One small part, two jobs. On a lift table's rolling arm it bends the wand of the upper limit switch, and it carries a service prop that lies along the arm when not in use. Both arms get one: 800 a year.

Measure outward from the arm's outer face, where there is an M6 thread 12 mm deep. The prop is 8 mm plate and lies between 0.4 and 8.4 mm; its lower edge rests 6 mm above the thread's axis. The 6 mm wand stands between 14 and 20 mm and slides over the part as the arm rises. The base rail's flange passes at 31 mm, and nothing may touch it.

Loads are small: 4 N from the prop, and the light spring of the wand. Indoor, dusty.

Prop and wand both want a smooth round surface, and 6 mm from axis to prop means a diameter of 12 mm. A piece of 12 x 2.5 mm tube in S235 gives that without turning. It is sawn, tumbled so that no burr catches the wand, and zinc plated.

Its 7 mm bore takes an M6 screw into the arm's thread. A length of 22 mm carries the surface 2 mm past the wand's outer side, and an M6 x 30 screw still has 8 mm in the thread. The 4 mm screw head ends at 26 mm, which leaves 5 mm to the rail's flange. That is close, but a longer tube would only use up more of it.

With so little load, mild steel needs no hardening.

The part in CadQuery (millimetres):

```python
"""Striker. The origin is at mid-length, 11 mm out from the arm's outer face; z runs along the tube."""

import cadquery as cq

STRIKER = (12, 2.5, 22)


def ring(outside, bore, length, start=0):
    return (
        cq.Workplane("XY", origin=(0, 0, start))
        .circle(outside / 2)
        .circle(bore / 2)
        .extrude(length)
    )


def tube(d, wall, length):
    return ring(d, d - 2 * wall, length, start=-length / 2)


result = tube(*STRIKER)
```
